Two ball bearings, 35 x 55 x 10 mm, carry the swinging arm of a fraction collector and sit in one stationary 55 mm bore, and this part keeps their outer rings apart: with the upper bearing's lower face as zero, the lower bearing's upper face belongs 30 mm below it. A sleeve 41 mm across turns with the shaft inside and mustn't be touched. In service the part carries about 220 N along the axis, but allow 2 kN while the lower bearing is pressed home against it; it stays dry, and 500 are needed a year.

The length does the work here, so this is a plain ring with two square faces 30 mm apart, turned from 6061-T6 aluminium tube.

The outside is 54.9 mm. That leaves 0.05 mm all round in the 55 mm bore, so the ring slides in by hand and only the bearings are a tight fit. The bore is 50 mm, 4.5 mm clear of the turning sleeve on every side.

The wall is then 2.45 mm. After 0.5 mm chamfers inside and out, each end keeps a flat 1.45 mm wide, or 239 mm². The 2 kN of pressing makes 2,000 / 239 = 8 MPa there, which the aluminium takes easily. The chamfers also keep burrs off the bearing faces.

The part in CadQuery (millimetres):

```python
"""Swing spacer. It stands on the lower bearing at z = 0; the brief's zero, the upper bearing's lower face, lies at z = 30."""

import cadquery as cq

PLATE_Z = 52  # height of the lower bearing's underside in the machine
J1_BEARING, J1_BEARING_Z = (35, 55, 10), (PLATE_Z, 92)  # 6907
J1_GAP = J1_BEARING_Z[1] - PLATE_Z - J1_BEARING[2]

# a lead-in chamfer on each standing edge
result = (
    cq.Workplane("XY")
    .circle(54.9 / 2)
    .circle(50 / 2)
    .extrude(J1_GAP)
    .edges("%CIRCLE")
    .chamfer(0.5)
)
```
